- Sets the distance between soft wheels on a robot's gripping roller.
- Shaft: hex, 12.7 mm across flats. The spacer is slid on from the end, by hand.
- Wheels: 50.8 mm in diameter and 12.7 mm wide, 53 mm from middle to middle. Datum: one wheel's side face; the next wheel starts 40.3 mm on.
- Nylon cable ties, 4.8 mm wide, are pulled tight round some of the spacers as whiskers. They must turn with the shaft.
- Soft game pieces press between the wheels, so the outside stays well below the wheels and has no sharp features.
- Works at the end of a long arm; keep it light.
- Eight a year for one robot.

A round tube would set the distance, but the whiskers tied to it could slip round the shaft. So the bore is hexagonal and the spacer turns with the shaft.

Eight pieces don't pay for a mould. Powder printing in PA12 makes the hex bore with no extra step. The bore is 12.9 mm, 0.2 mm over the shaft, to allow for the printed surface and still slide on.

The outside is a plain 19 mm cylinder. That leaves about 2 mm of wall at the hex's corners and 3 mm at its flats, enough under a tight cable tie. It also stays 15.9 mm below the wheels' rims.

Length is 40.3 mm, the gap itself. Each piece weighs about 6 g.

CAD program (build123d, mm):

```python
"""Wheel spacer."""

from build123d import *

HEX_BORE = 12.75
PLASTIC_BORE = 12.9
SPACER_D = 19
WHEEL_PITCH = 53
SMALL_WHEEL = (50.8, 12.7)
LOW = (Align.CENTER, Align.CENTER, Align.MIN)


def hex_bore(flats=HEX_BORE):
    with BuildSketch() as hexagon:
        RegularPolygon(flats / 2, 6, major_radius=False)
    extrude(hexagon.sketch, amount=300, both=True, mode=Mode.SUBTRACT)


WHEEL_GAP = WHEEL_PITCH - SMALL_WHEEL[1]
length = WHEEL_GAP
d = SPACER_D

with BuildPart() as piece:
    Cylinder(d / 2, length, align=LOW)
    hex_bore(PLASTIC_BORE)

result = piece.part
```
